Two toothed belts and a slip ring run on the outside of a cable reel's right plate. They need a cover that keeps out fingers and rain. Datum: the drum's axis on the plate's outer face; u to the rear, v up, mm.

- On the axis: pulleys up to 54 across, then a slip ring 37 across that ends 58 off the plate, with two leads at its side, 48 off the plate. Its bracket reaches 47 from the axis, upwards and downwards.
- Motor pulley at (130, -42), on a mounting plate 54 across and 74 long, its length in line with the drum's axis. The plate is 3 thick and slides 2 either way along its length to tighten the belt.
- Traverse pulley at (-130, -36), 47 across, ending 15 off the plate.
- Modem, 43 x 26, at (56, -22).
- Cable gland for the leads, 22 across flats and 20 high, at (-38, 24).
- Screw heads 9.5 across, to stay outside the cover: at (-154, -61), and at v -83 with u -174, -126, 94 and 142.
- A data socket for a 16 hole, reached from the rear, on a lead of about 100 from the modem.
- Plate edges: v -93 below, u 175 behind.
- No more than 85 off the plate.
- Belts are changed in the buyer's workshop.
- 150 a year.

What lies under the cover has two heights, so the cover has two too. Over drum, motor and slip ring it is 65 deep, which leaves 5 mm clear inside beyond the ring; its leads leave sideways. Over the traverse belt a nose only 18 deep is enough. It clears the pulley's end by 1 mm and its rim by about 4.

This stepped shape with a many-sided outline would need a costly mould for 150 pieces a year. Powder-printed PA12 makes it in one piece, with 2 mm walls and large edge rounds for stiffness.

Eight outside feet take M4 screws, two of them beside the nose, so the long rim stays down on its seal. The whole cover lifts off to reach both belts. The data socket comes with it, though, and a plain 100 mm lead would pull tight about 20 mm off the plate, while the slip ring reaches 58. So the wiring's designer is asked for a coiled lead that draws out to 250, with a plug in it. As the cover goes back on, the coil draws itself up behind the socket, clear of the belts. A ledge inside the rim stops 1.4 mm from the plate and squeezes a 2 mm foam strip. At the rear the ledge is 2.9 mm from the motor's mounting plate, which can slide 2 mm that way. This puts the rear wall at u 174, 1 mm inside the plate's edge. With the wall 2 mm further in, the ledge would leave only 0.9 mm, and a motor set further out than that would keep the cover off its seat. A hole in the lowest wall drains the deep part, but not the nose, which slopes down to the front: water could stand over 20 mm deep there, and it reaches the pulley at 4 mm. So the nose has its own drain at its lowest point, u -130, v -65, 8 off the plate. Both drains are 5 across, as surface tension can hold about 10 mm of water over a hole of 2. The data socket sits in the rear wall, 38 off the plate.

CAD program (FreeCAD, mm):

```python
"""Belt cover. x points off the plate, whose outer face is at x = 112; y runs to the rear and z up, and the drum's axis is at y = 182, z = 163."""

import math
import FreeCAD as App
import Part
from FreeCAD import Vector

X, Y, Z = Vector(1, 0, 0), Vector(0, 1, 0), Vector(0, 0, 1)
CLEAR = {1.6: 1.8, 2: 2.4, 2.5: 2.9, 3: 3.4, 4: 4.5, 5: 5.5, 6: 6.6, 8: 9}
REEL_X = 106
PLATE_T = 6
OUTSIDE = REEL_X + PLATE_T
DRUM_AT = (182, 163)
LAY_BELT = (3, 6, 46, 30, 134.8)
LAY_BELT_WAY = 195.5
BOX_X = 177
BOX_WALL = 2
GASKET, GASKET_GAP = (3, 2), 1.4  # the foam is squeezed by 30%
BELT_COVER, BELT_COVER_ROUND, NOSE_R, NOSE_H, DRAIN_AT = [(126, 131), (156, 109), (268, 87), (356, 87), (356, 134.9), (208, 217), (154, 217), (126, 196)], 14, 29.5, 18, (125, 280)  # the rear wall leaves the motor's mounting plate room to slide
DRAIN_D, NOSE_DRAIN_X = 5, OUTSIDE + 8  # surface tension would hold water over a smaller drain
FITTINGS_X = 150
CONSOLE_Z = 115


def polar(r, angle, centre=(0, 0)):
    return centre[0] + r * math.cos(math.radians(angle)), centre[1] + r * math.sin(math.radians(angle))


SCREW_AT = polar(LAY_BELT[4], LAY_BELT_WAY, DRUM_AT)


def ears(outline, *sides):
    """Places 6 outside the sides of an outline, each with the way inward."""
    places = []
    for k, t in sides:
        a = Vector(OUTSIDE, *outline[k])
        b = Vector(OUTSIDE, *outline[(k + 1) % len(outline)])
        inward = X.cross(b - a).normalize()
        places.append((a + (b - a) * t - inward * 6, inward))
    return places


BELT_COVER_EARS = ears(BELT_COVER, (0, 0.6), (1, 0.55), (2, 0.3616), (4, 0.4574), (5, 0.15), (6, 0.8)) + [(Vector(OUTSIDE, *polar(NOSE_R + 6, LAY_BELT_WAY + a, SCREW_AT)), Vector(0, *polar(-1, LAY_BELT_WAY + a))) for a in (-90, 90)]


def holes(points, way, d, depth):
    """Drills that enter at the points and run along way."""
    return [Part.makeCylinder(d / 2, depth, p, way) for p in points]


def box_plan(outline, edge):
    """The centres of an outline's round corners, and their radius."""
    r = edge + 3
    points = [Vector(0, *p) for p in outline]
    centres = []
    for k, p in enumerate(points):
        n1 = (p - points[k - 1]).cross(X).normalize()
        n2 = (points[(k + 1) % len(points)] - p).cross(X).normalize()
        centres.append(p - (n1 + n2) * (r / (1 + n1.dot(n2))))
    return centres, r


def nose_plan():
    """Over the belt to the traverse pulley."""
    return [Vector(0, *SCREW_AT), Vector(0, *DRUM_AT)], NOSE_R


def inset(plan, by, x):
    """The face of a plan at x, smaller by a margin all round."""
    centres, r = plan
    r -= by
    edges = []
    for k, c in enumerate(centres):
        following = centres[(k + 1) % len(centres)]
        before = (c - centres[k - 1]).normalize()
        after = (following - c).normalize()
        start, middle, end = before.cross(X) * r, (before - after).normalize() * r, after.cross(X) * r
        edges.append(Part.Arc(c + start, c + middle, c + end).toShape())
        edges.append(Part.LineSegment(c + end, following + end).toShape())
    return Part.Face(Part.Wire(edges)).translated(X * x)


def box_body(plan, deep, edge, wall):
    """A lump with round edges on the outside of a plate, less a wall."""
    body = inset(plan, wall, OUTSIDE).extrude(X * (deep - wall))
    top = OUTSIDE + deep - wall
    return body.makeFillet(edge - wall, [e for e in body.Edges if abs(e.CenterOfMass.x - top) < 0.001])


def foot(at, inward):
    """A lug for a screw, round on the outside."""
    side = X.cross(inward) * 5.5
    arc = Part.Arc(at + side, at - inward * 5.5, at - side).toShape()
    rest = Part.makePolygon([at - side, at - side + inward * 7.5, at + side + inward * 7.5, at + side])
    return Part.Face(Part.Wire([arc] + rest.Edges)).extrude(X * BOX_WALL)


def box_shell(lugs, *bodies):
    """A cover on the right plate. Each body is a plan, a depth and the radius of its edge."""
    first, *others = [box_body(*body, 0) for body in bodies]
    shell = first.multiFuse(others).removeSplitter()
    shell = shell.multiFuse([foot(at, inward) for at, inward in lugs]).removeSplitter()
    for body in bodies:
        shell = shell.cut(box_body(*body, BOX_WALL))
    return shell.cut(holes([at for at, _ in lugs], X, CLEAR[4], BOX_WALL)).removeSplitter()


def gasket_ledge(plans, wider):
    """A strip inside the wall of the cover."""
    outer, inner = [
        [inset(plan, by, OUTSIDE + GASKET_GAP).extrude(X * BOX_WALL) for plan in plans]
        for by in (BOX_WALL + 0.2 - wider, BOX_WALL + 0.2 + GASKET[0])
    ]
    return outer[0].multiFuse(outer[1:]).removeSplitter().cut(inner).removeSplitter()


belt_plan = box_plan(BELT_COVER, BELT_COVER_ROUND)
cover = box_shell(BELT_COVER_EARS, (belt_plan, BOX_X - OUTSIDE, BELT_COVER_ROUND), (nose_plan(), NOSE_H, 2 * BOX_WALL))
cover = cover.fuse(gasket_ledge([belt_plan, nose_plan()], 1)).removeSplitter()  # ledge for the gasket
cover = cover.cut(holes([Vector(FITTINGS_X, max(BELT_COVER)[0], CONSOLE_Z)], -Y, 16.4, BOX_WALL + 1))
cover = cover.cut(holes([Vector(*DRAIN_AT, min(z for _, z in BELT_COVER) - 1), Vector(NOSE_DRAIN_X, SCREW_AT[0], SCREW_AT[1] - NOSE_R - 1)], Z, DRAIN_D, BOX_WALL + 2))  # drains of the deep part and the nose, cut from 1 below the wall

result = cover.removeSplitter()
Part.show(result)
```
